This housing holds a driven wheel's axle on the side wall of an outdoor robot. There are two per robot, 400 a year.

Measure outward from the wall's outer face, along the axle. The wall is 4 thick with a 56.3 hole. Behind it sits a gearbox whose 49.97 pilot reaches from −4 to −1; the axle must be centred on that pilot. The gearbox has four M6 threads on a 70 circle, behind clearance holes in the wall.

The axle carries two 20 × 42 × 12 bearings, at 31 to 43 and 57 to 69, with a spacer between their inner rings. Inboard of 31 the axle is 26 in diameter. A 25 × 47 × 7 lip seal runs on a 25 sleeve that starts at 69. The wheel's hub turns from 83 outward.

The tyre's middle is at 95. Its load is 230 N, and 700 N over kerbs. Expect rain and road dirt.

Both bearings and the seal must share one axis, so the housing is turned from a 6061-T6 slug, with the bearing seat and the seal seat cut in one chucking.

A 50 mm bore fits over the gearbox's pilot and centres the piece. The spigot round it is 3.8 long in the 4 mm wall, so the 84 × 8 flange clamps the wall and not the gearbox. Four 6.6 holes take the M6 screws.

One seat of 42.02 runs from 31 outward for both bearings. A shoulder stops the inner one, and a circlip groove at 69 holds the outer one. The 47 mm seal seat ends at 81, 2 mm short of the turning hub.

The body is 54 outside, which leaves 6 mm round the bearings and 3.5 round the seal. Over kerbs the root beside the flange sees 700 × 87 / 12,400 = 5 MPa, so stiffness and seats set the size, not strength.

CAD program (FreeCAD, mm):

```python
"""Axle housing."""

import FreeCAD as App
import Part
from FreeCAD import Vector

SIDES = (-1, 1)
CLEAR = {2.5: 2.9, 3: 3.4, 4: 4.5, 5: 5.5, 6: 6.6, 8: 9}  # clearance holes, ISO 273 medium
SLIP = 0.02  # H7: what a seat has over its outer ring, which keeps its clearance when the aluminium shrinks in frost


def corners(x, y, cx=0, cy=0):
    return [(cx + i * x, cy + j * y) for i in SIDES for j in SIDES]


def holes(points, z, d, depth):
    """Cylinders to cut, going down from z."""
    return [Part.makeCylinder(d / 2, depth, Vector(x, y, z - depth)) for x, y in points]


def contour(start, steps, lead, inside=False):
    """The (radius, z) points of a turned surface. Each step is (diameter, z where it ends); ends and shoulders get a chamfer `lead`."""
    way, points, z = -1 if inside else 1, [], start
    for k, (d, end) in enumerate(steps):
        for edge, other, along in ((z, k - 1, 1), (end, k + 1, -1)):
            near = 0 <= other < len(steps) and steps[other][0] > 0
            proud = d > 0 and (not near or way * (d - steps[other][0]) > 2 * lead)
            groove = near and 0 < other < len(steps) - 1 and steps[other][1] - steps[other - 1][1] < 2 and inside
            points += [(d / 2 - way * lead, edge), (d / 2, edge + along * lead)][::along] if proud and not groove else [(d / 2, edge)]
        z = end
    return points


def section_of(start, outside, inside=None, lead=0.5):
    """The half section of a turned piece, for revolving about z."""
    bore = contour(start, inside or [(0, outside[-1][1])], lead, inside=True)
    points = contour(start, outside, lead) + bore[::-1]
    points = [Vector(p[0], 0, p[1]) for p, q in zip(points, points[1:] + points[:1]) if p != q]
    return Part.Face(Part.makePolygon(points + points[:1]))


DRIVE_BOLTS = corners(24.75, 24.75)  # M6 on a circle of 70
SPACER_L, INNER_BEARING = 14, 31
OUTER_BEARING = INNER_BEARING + 12 + SPACER_L
HOUSING_FLANGE = 8
AXLE_HOUSING = dict(start=-3.8, outside=[(56, 0), (84, HOUSING_FLANGE), (54, 81)],
                    inside=[(50, 0), (36, INNER_BEARING), (42 + SLIP, OUTER_BEARING + 12), (44.5, OUTER_BEARING + 13.85), (42 + SLIP, 73), (47, 81)])  # groove: DIN 472

housing = section_of(**AXLE_HOUSING).revolve(Vector(0, 0, 0), Vector(0, 0, 1), 360)
housing = housing.cut(holes(DRIVE_BOLTS, HOUSING_FLANGE, CLEAR[6], HOUSING_FLANGE))

result = housing
Part.show(result)
```
